- Six a year: each holds one ducted fan on the end of a tube that tilts it.
- Datum: the duct's axis, at the level of the tube. z runs up the duct, and "behind" means toward the tube.
- Duct: thin sheet, 121 mm outside. Two M3 screws pass through its wall, at z 24 and z -52, into firm parts inside.
- Tilt tube: 20 mm outside, square to the duct, its axis 83 mm behind the duct's. A 3 x 28 mm spring pin crosses it parallel to the duct and must be removable.
- A sheet cover lies against the rear of the part, 103 mm behind the duct's axis, on two M2.5 screws at z -13 and -22.
- Loads: 44 N of thrust along the duct, and up to 6 N m about the tube with the steering vanes hard over. Strong vibration.
- No play at the tube is allowed.

Vibration would soon loosen a pin alone, and a clamp alone might slip, so I use both. The bore is slit from behind, 1.2 mm wide, and an M3 screw pinches it to remove play. The pin takes the torque: 6 N m across 20 mm is 300 N at each wall. An open notch below lets it be driven out.

At the duct, thin sheet needs a long, fitted seat. The foot is 88 mm tall and hollowed to the duct's radius, with 5.5 mm of metal at its middle. Thrust acts 60.5 mm from it, so its moment is 2.7 N m, and across screws 76 mm apart that is 35 N. With the vanes hard over the foot takes more, at most the 6 N m at the tube: 79 N, still little for an M3 screw.

All of this lies in one plane, so the part is an 8 mm plate of 6061, milled in one outline with a sloping gusset under the tube. A tail below the slit carries the cover's two threads. The foot's hollow curves across the plate, 0.13 mm deep, so it is bored in a second setting. The holes follow in a jig, and the part is anodised.

The model, in build123d:

```python
"""Nacelle clamp. Split, and pinned to the cross tube; its foot fits the duct. Drawn flat, from the brief's datum:
x runs forward, away from the tube, y is the brief's z, and z runs along the tube from the middle of the plate."""

from math import radians, tan
from build123d import *

PITCH = {2: 0.4, 2.5: 0.45, 3: 0.5, 4: 0.7, 6: 1}
CLEAR = {2: 2.2, 2.5: 2.7, 3: 3.2, 4: 4.3, 6: 6.4}
FAN_OFFSET = 83
TUBE_D = 20
HUB_D = 28
PIN_D = 3
DUCT_BORE = 120
DUCT_WALL = 0.5
DUCT_R = DUCT_BORE / 2 + DUCT_WALL
STATIONS = (24, -52)
CLAMP_T, CLAMP_FOOT, CLAMP_BACK, CLAMP_EAR, PINCH_Y, SLIT = 8, 66, 103, 7, 97.5, 1.2
CLAMP_NOTCH, CLAMP_THREAD = (-90.5, -76), 7  # the cross pin is driven out through the notch
COVER_SCREWS = (-13, -22)


def pin(d, start, end, mode=Mode.ADD):
    reach = Vector(end) - Vector(start)
    add(Solid.make_cylinder(d / 2, reach.length, Plane(start, z_dir=reach)), mode=mode)


def bore(d, start, end):
    pin(d, start, end, Mode.SUBTRACT)


def drilled(d, start, along, depth):
    """A blind hole, depth deep to the drill's point."""
    cone, plane = d / 2 / tan(radians(59)), Plane(start, z_dir=along)
    add(Solid.make_cylinder(d / 2, depth - cone, plane), mode=Mode.SUBTRACT)
    add(Solid.make_cone(d / 2, 0, cone, plane.offset(depth - cone)), mode=Mode.SUBTRACT)


def tap_drill(d, depth):
    """Size and depth of the hole for a blind thread."""
    return round(d - PITCH[d], 2), depth + 3 * PITCH[d] + 0.3 * d


def threaded(d, start, along, depth):
    size, deep = tap_drill(d, depth)
    drilled(size, start, along, deep)
    bore(d, start, Vector(start) + Vector(along).normalized() * depth)


def patch(x, y, radius=0, mode=Mode.ADD):
    """A rectangle in a sketch, by its limits."""
    width, height = abs(x[1] - x[0]), abs(y[1] - y[0])
    with Locations((sum(x) / 2, sum(y) / 2)):
        if radius:
            RectangleRounded(width, height, radius, mode=mode)
        else:
            Rectangle(width, height, mode=mode)


def window(x, y, radius=0):
    patch(x, y, radius, Mode.SUBTRACT)


def holes(d, places):
    with Locations(*places):
        Circle(d / 2, mode=Mode.SUBTRACT)


def about(middle, size):
    return middle - size / 2, middle + size / 2


def outline(corners, radius=0, plane=Plane.XY):
    """A polygon as a sketch, with its corners rounded."""
    turn = sum(a[0] * b[1] - a[1] * b[0] for a, b in zip(corners, [*corners[1:], corners[0]]))
    with BuildSketch(plane) as shape:
        Polygon(*(corners if turn > 0 else corners[::-1]), align=None)
        if radius:
            fillet(shape.vertices(), radius)
    return shape.sketch


top, low, shoulder = STATIONS[0] + 6, STATIONS[1] - 6, HUB_D / 2
notch = [(y, -shoulder) for y in CLAMP_NOTCH]
with BuildPart() as clamp:
    with BuildSketch() as plan:
        add(outline([(1 - DUCT_R, low), (1 - DUCT_R, top), (-CLAMP_FOOT, top), (-CLAMP_FOOT, shoulder), (-FAN_OFFSET - 5, shoulder), (-FAN_OFFSET - 10, CLAMP_EAR),
                     (-CLAMP_BACK, CLAMP_EAR), (-CLAMP_BACK, -27), (CLAMP_NOTCH[0], -27), *notch, (-CLAMP_FOOT, STATIONS[1] + 8), (-CLAMP_FOOT, low)]))
        for corner in ((-CLAMP_FOOT, shoulder), (-FAN_OFFSET - 10, CLAMP_EAR), *notch, (-CLAMP_FOOT, STATIONS[1] + 8)):
            fillet(plan.vertices().sort_by_distance((*corner, 0))[0], 3.2)
        holes(TUBE_D, [(-FAN_OFFSET, 0)])
        window((-CLAMP_BACK, -FAN_OFFSET), about(0, SLIT))
    extrude(amount=CLAMP_T / 2, both=True)
    bore(2 * DUCT_R, (0, low, 0), (0, top, 0))
    for z in STATIONS:
        bore(CLEAR[3], (0, z, 0), (-CLAMP_FOOT, z, 0))
    bore(CLEAR[3], (-PINCH_Y, 0, 0), (-PINCH_Y, CLAMP_EAR, 0))
    threaded(3, (-PINCH_Y, -SLIT / 2, 0), (0, -1, 0), CLAMP_THREAD)
    bore(PIN_D, (-FAN_OFFSET, shoulder, 0), (-FAN_OFFSET, -shoulder, 0))
    for z in COVER_SCREWS:
        threaded(2.5, (-CLAMP_BACK, z, 0), (1, 0, 0), CLAMP_THREAD)

result = clamp.part
```
